The cutting height of a mower is set by turning a threaded cup inside a fixed drum, and something must hold it at each setting. Two such pieces act on opposite sides.
- Datum: cup axis, z 0 at the lower mounting screw; mm.
- Mounting face at y 28, with 2.9 screws at x −31.5, z 0 and 22.
- The cup's ridges reach radius 32.5. Their notches, 1.2 deep with a hollow of radius 4.2, arrive at −x at z −12.5, 10 or 32.5, depending on the setting.
- Lugs on the cup pass there at z −20, 2.5 and 25, and must not be caught.
- The drum is 70.8 outside, with a window of y ±7, z −20 to 40.
- Both together must hold at least 1.2 N m, yet turn by hand, below 2.5 N m.
- Damp, wet grass nearby. 8,000 a year.

Three heights need a catch and the lugs need gaps, so one strip carries three fingers, 11 mm wide at a pitch of 22.5. The 11.5 mm slots between them let the lugs through.

It is 0.8 mm spring-hard stainless, laser-cut and bent. A foot lies on the mounting face, an arm runs past the outside of the drum towards y 0, and the end turns in to a nose of 4 mm outside radius, which fits the notch's 4.2.

The drawn shape is the fitted one. Formed 3° further, each spring presses with about 19 N. With the notch wall at 44° and 10° of friction, two give 2 × 19 × 0.0325 × tan 54° = 1.7 N m, between the limits.

Climbing out adds 1.2 mm to a preload of 1.5, so the force rises to 34 N. At the finger's root, 22 mm away, that is 34 × 22 / 1.17 = 640 MPa, which spring-hard 301 bears.

CAD program (CadQuery, mm):

```python
"""Detent spring. Here z counts from the ground, so the lower mounting screw, the brief's z 0, is at z 130."""

import math
import cadquery as cq

SMALL_CLEAR = 3.3
LEAD = 45
RIDGE_Z = 117.5
RIDGE_R = 32.5
LEAF_X, LEAF_Y, LEAF_T, LEAF_BEND, LEAF_SCREWS = -31.5, 28, 0.8, 3.2, (130, 152)
LEAF_W, LEAF_ROOT, NOTCH_DEEP = 11, 22, 1.2


def tan(degrees):
    return math.tan(math.radians(degrees))


def polar(centre, r, degrees):
    """The point at a radius and an angle from the centre."""
    return (centre[0] + r * math.cos(math.radians(degrees)), centre[1] + r * math.sin(math.radians(degrees)))


LEAF_ARM = LEAF_X - 6.8  # centre line of the spring's arms
LEAF_FINGERS = [RIDGE_Z + 1 + k * LEAD / 2 for k in range(3)]  # the cup's lugs pass between them
LEAF_TIP = -RIDGE_R + NOTCH_DEEP + (LEAF_BEND + LEAF_T) * (math.sqrt(2) - 1)  # where the flanks of its nose would meet
LEAF_PATH = [(LEAF_X + 4.5, LEAF_Y + LEAF_T / 2), (LEAF_ARM, LEAF_Y + LEAF_T / 2), (LEAF_ARM, LEAF_TIP - LEAF_T / math.sqrt(2) - LEAF_ARM), (LEAF_TIP - LEAF_T / math.sqrt(2), 0), (LEAF_TIP - LEAF_T / math.sqrt(2) - 4.2, -4.2)]

# centres of the three bends, and their radii on the two sides of the sheet
start, corner, knee, nose, end = LEAF_PATH
mid, inner, outer = LEAF_BEND + LEAF_T / 2, LEAF_BEND, LEAF_BEND + LEAF_T
corner = (corner[0] + mid, corner[1] - mid)
knee = (knee[0] + mid, knee[1] + mid * tan(22.5))
nose = (nose[0] - mid * math.sqrt(2), nose[1])

low, top = LEAF_FINGERS[0] - LEAF_W / 2, LEAF_FINGERS[-1] + LEAF_W / 2
spring = (
    cq.Workplane("XY", origin=(0, 0, low))
    .moveTo(start[0], start[1] + LEAF_T / 2)
    .lineTo(*polar(corner, outer, 90))
    .threePointArc(polar(corner, outer, 135), polar(corner, outer, 180))
    .lineTo(*polar(knee, outer, 180))
    .threePointArc(polar(knee, outer, 202.5), polar(knee, outer, 225))
    .lineTo(*polar(nose, inner, 45))
    .threePointArc(polar(nose, inner, 0), polar(nose, inner, -45))
    .lineTo(*polar(end, LEAF_T / 2, 135))
    .lineTo(*polar(end, LEAF_T / 2, -45))
    .lineTo(*polar(nose, outer, -45))
    .threePointArc(polar(nose, outer, 0), polar(nose, outer, 45))
    .lineTo(*polar(knee, inner, 225))
    .threePointArc(polar(knee, inner, 202.5), polar(knee, inner, 180))
    .lineTo(*polar(corner, inner, 180))
    .threePointArc(polar(corner, inner, 135), polar(corner, inner, 90))
    .lineTo(start[0], start[1] - LEAF_T / 2)
    .close()
    .extrude(top - low)
)

for a, b in zip(LEAF_FINGERS, LEAF_FINGERS[1:]):
    gap = cq.Workplane("XY").box(30, LEAF_ROOT + 10, b - a - LEAF_W, centered=False)
    spring = spring.cut(gap.translate((-50, -10, a + LEAF_W / 2)))

screws = (
    cq.Workplane("XZ", origin=(LEAF_X, LEAF_Y, 0))
    .pushPoints([(0, z) for z in LEAF_SCREWS])
    .circle(SMALL_CLEAR / 2)
    .extrude(2, both=True)
)
result = spring.cut(screws)
```
